At the far end of a motorised slide, something has to steady the tip of the ball screw and stop the carriage. That is this part's job; 1,500 are needed a year. Take the middle of its foot, in line with the inner face of the screw's bearing, as datum; y points outward.

Requirements:
- Stand on a flat base 35 mm wide. Two M3 screws rise 5.3 mm out of it at x = ±11.5, y = 3.5.
- Straddle a rail of 15 x 10 mm, and align to its ground +x flank.
- Hold a 13 x 5 mm ball bearing at z = 27, between y = 0 and 5. It must be free to slide outward as the screw warms. The shaft ends at y = 6.
- Stop the carriage, whose flat end is 34 mm wide and spans z = 16 to 38, with a 10 mm hole for the screw at z = 27, in a slow stall at 565 N.
- Stay within y = 12.

Bearing seat, foot and notch decide where the screw's tip lies, so they are milled in one set-up from 6061-T6 flat bar. The notch has 0.12 mm of play across the rail and a 3 mm relief in each corner. The plate can then be pressed to the reference flank.

The 13 mm seat is 6.5 mm deep, which sets the 5 mm bearing 0.5 mm behind the plate's face and gives it 1 mm to slide. A 10 mm hole continues through the last 3 mm. Above shoulders 20.5 mm high, the plate narrows to a round crown of 10 mm radius, with 3.5 mm of metal round the bearing.

In a stall the plate tips about its outer edge, 5.5 mm from the screws. If the carriage touches only at the crown's top, 37 mm up, each M3 takes 565 x 37 / 5.5 / 2 = 1.9 kN.

The face toward the carriage lies at y = -0.5, so that the stop protects the bearing. The carriage's 10 mm hole doesn't clear the 13 mm outer ring; if the face were level with the ring and the plate sat 0.1 mm too far out, the carriage would strike the ring and the 565 N could go through the balls. The 0.5 mm makes the plate 9.5 mm thick, and costs as much travel.

The plate also has two spare M2 holes in one edge. Its face above the notch is left whole: a blind 4.5 mm hole at z = 13 would leave only 13 - 2.25 - 10.4 = 0.35 mm of metal over the notch, which a cutter can break through, and no requirement calls for one.

The part in build123d (millimetres):

```python
"""End plate."""

import math
from build123d import *

STROKE = 120
WIDTH = 35  # base, bracket, end plate and motor
BASE_T = 8
AXIS_Z = 35  # screw axis above the base's underside
BRACKET_T = 14
END_T = 9.5
END_Y = BRACKET_T + STROKE + 60  # inner face of the tip bearing, where this part has y = 0
STOP_PROUD = 0.5  # the face that stops the carriage stands this far before the tip bearing
EDGE = 0.3  # chamfer on milled edges
PITCH = {2: 0.4, 3: 0.5, 4: 0.7}
TAP_DRILL = {2: 1.6, 3: 2.5, 4: 3.3}
END_FOOT = (11.5, END_Y + 3.5)  # x, y of its two M3 screws from below
FOOT_THREAD = 7.5
RAIL_W, RAIL_H = 15, 10
NOTCH_PLAY = 0.12
NOTCH_W, NOTCH_H = RAIL_W + NOTCH_PLAY, RAIL_H + 0.4
AXIS_H = AXIS_Z - BASE_T
END_SHOULDER_H = 20.5
END_CROWN_R = 10
END_NECK_R, END_CORNER_R = 3.5, 3
END_RELIEF = 3
END_BORE = 10  # behind the tip bearing
END_SPARE = (6.5, 11.5)  # y, z between two spare M2 holes in its edge
SIDE_THREAD = 4.8  # thread depth of the spare M2 holes
TIP_FLOAT = 1  # room behind the tip bearing, whose outer ring slides in the end plate
TIP_BEARING = (6, 13, 5, 8.2)  # 686
SENSOR_HOLES = 8


def drilled_depth(size, thread):
    """A blind hole is drilled past its thread, for the tap's lead."""
    return thread + 1.6 * PITCH[size]


def tapped_hole(size, thread):
    """A blind tapped hole down from z = 0, ending in the drill's point."""
    r, core, deep = size / 2, TAP_DRILL[size] / 2, drilled_depth(size, thread)
    with BuildPart(mode=Mode.PRIVATE) as hole:
        with BuildSketch(Plane.XZ):
            Polygon((0, 0), (0, -deep - 0.6 * core), (core, -deep), (core, -thread), (r, -thread), (r, 0), align=None)
        revolve(axis=Axis.Z)
    return hole.part


def side_plane(x, y, z):
    """The side face at x, looking outward; its first axis runs along the rail."""
    return Plane((x, y, z), x_dir=(0, 1, 0), z_dir=(math.copysign(1, x), 0, 0))


def rail_notch(relief):
    """The notch over the rail, with a drilled relief in each corner."""
    with BuildSketch(mode=Mode.PRIVATE) as notch:
        Rectangle(NOTCH_W, NOTCH_H, align=(Align.CENTER, Align.MIN))
        with Locations((-NOTCH_W / 2, NOTCH_H), (NOTCH_W / 2, NOTCH_H)):
            Circle(relief / 2)
    return notch.sketch


def end_plate_outline():
    with BuildSketch(mode=Mode.PRIVATE) as outline:
        Rectangle(WIDTH, END_SHOULDER_H, align=(Align.CENTER, Align.MIN))
        fillet(outline.vertices().group_by(Axis.Y)[-1], END_CORNER_R)
        Rectangle(2 * END_CROWN_R, AXIS_H, align=(Align.CENTER, Align.MIN))
        with Locations((0, AXIS_H)):
            Circle(END_CROWN_R)
        fillet([v for v in outline.vertices() if math.dist((abs(v.X), v.Y), (END_CROWN_R, END_SHOULDER_H)) < 0.01], END_NECK_R)
    return outline.sketch


with BuildPart() as plate:
    with BuildSketch(Plane.XZ.offset(STOP_PROUD)):
        add(end_plate_outline())
    extrude(amount=-END_T)
    chamfer([e for e in plate.edges().filter_by(Plane.XZ) if e.center().Z > 0], EDGE)
    with BuildSketch(Plane.XZ.offset(STOP_PROUD)):
        add(rail_notch(END_RELIEF))
    extrude(amount=-END_T, mode=Mode.SUBTRACT)
    with Locations(Location((0, -STOP_PROUD, AXIS_H), (90, 0, 0))):  # seat of the 686 bearing
        CounterSinkHole(TIP_BEARING[1] / 2, TIP_BEARING[1] / 2 + EDGE, STOP_PROUD + TIP_BEARING[2] + TIP_FLOAT, counter_sink_angle=90)
        Hole(END_BORE / 2)
    with Locations([Location((side * END_FOOT[0], END_FOOT[1] - END_Y, 0), (180, 0, 0)) for side in (-1, 1)]):
        add(tapped_hole(3, FOOT_THREAD), mode=Mode.SUBTRACT)
    with Locations(side_plane(-WIDTH / 2, *END_SPARE)):
        with GridLocations(1, SENSOR_HOLES, 1, 2):
            add(tapped_hole(2, SIDE_THREAD), mode=Mode.SUBTRACT)

result = plate.part
```
